The lifting axis of a screwdriving robot is driven by a ball screw whose nut must be joined to the slide in front of it, 60 times a year. The screw's axis lies 28 mm behind the slide's back face. The nut has a 28 mm body, 33 mm long below its flange, and four M5 screws on a 38 mm circle. Taking the slide's mid-height as zero, the flange's underside is at +8 mm, and the slide offers four M4 screws 6 mm either side of centre at +1 and -15 mm. The part moves in a channel 42 mm wide that ends 27 mm behind the screw, and guide blocks start at -23 mm. Peak force is 1,100 N along the screw.

The force acts 28 mm from the slide, so it tries to peel the housing off: 1,100 x 28 = 31 N m. Tipping about the edge of a 30 mm high face, with screw rows 7 and 23 mm from that edge, the far screws carry about 610 N each. M4 manages that.

I mill one block of 6061, 40 mm wide, 48 mm deep and 30 mm high. The width leaves 1 mm to each channel wall, and the lower face ends 1 mm above the guide blocks. Behind the screw it reaches 20 mm, 7 mm short of the channel's floor.

A 28.1 mm bore runs right through, so the nut drops in from above and its body shows 3 mm below. The flange rests on the top face, on four M5 threads 12 mm deep, with 2.4 mm of wall to the bore. The M4 threads in the front face are 8 mm deep and stop short of the bore. It is anodised.

The part in FreeCAD (millimetres):

```python
"""Nut housing."""

import math
import FreeCAD as App
import Part
from FreeCAD import Vector

GUIDE_H = 16
SCREW_Y = 12
NUT_HOUSING_Z, NUT_HOUSING_SCREWS, NUT_PCD = (-22, 8), [(x, z) for x in (-6, 6) for z in (-15, 1)], 38
PITCH = {3: 0.5, 4: 0.7, 5: 0.8, 6: 1, 8: 1.25}
LEAD_IN = 0.5
DRILL_POINT = 0.3
DOWN = Vector(0, 0, -1)
BACK = Vector(0, 1, 0)


def corners(a, b, at=(0, 0)):
    """The corners of an a x b pattern; two points if a or b is 0."""
    return sorted({(at[0] + i * a / 2, at[1] + j * b / 2) for i in (-1, 1) for j in (-1, 1)})


def block(x, y, z):
    return Part.makeBox(x[1] - x[0], y[1] - y[0], z[1] - z[0], Vector(x[0], y[0], z[0]))


def bore(shape, places, way, d, depth):
    for at in places:
        shape = shape.cut(Part.makeCylinder(d / 2, depth, at, way))
    return shape


def drill(shape, places, way, d, depth):
    """A blind hole that ends in the drill's point."""
    shape = bore(shape, places, way, d, depth)
    for at in places:
        shape = shape.cut(Part.makeCone(d / 2, 0, DRILL_POINT * d, at + way * depth, way))
    return shape


def tap(shape, places, way, m, depth):
    """A blind tapped hole, drilled four pitches deeper than its thread."""
    shape = drill(shape, places, way, m - PITCH[m], depth + 4 * PITCH[m])
    return bore(shape, places, way, m, depth)


def countersink(shape, places, way, d, mouth, angle=90):
    depth = (mouth - d) / 2 / math.tan(math.radians(angle / 2))
    for at in places:
        shape = shape.cut(Part.makeCone(mouth / 2, d / 2, depth, at, way))
    return shape


def seat(shape, places, way, d, depth):
    """A bore with its lead-in; the size given includes any play."""
    shape = bore(shape, places, way, d, depth)
    return countersink(shape, places, way, d, d + 2 * LEAD_IN)


NUT_SCREWS = corners(NUT_PCD / math.sqrt(2), NUT_PCD / math.sqrt(2))

front, top = -SCREW_Y - GUIDE_H, NUT_HOUSING_Z[1]
housing = block((-20, 20), (front, 20), NUT_HOUSING_Z)
housing = seat(housing, [Vector(0, 0, top)], DOWN, 28.1, top - NUT_HOUSING_Z[0])  # SFU1610 nut
housing = tap(housing, [Vector(x, y, top) for x, y in NUT_SCREWS], DOWN, 5, 12)
housing = tap(housing, [Vector(x, front, z) for x, z in NUT_HOUSING_SCREWS], BACK, 4, 8)

result = housing.removeSplitter()
Part.show(result)
```
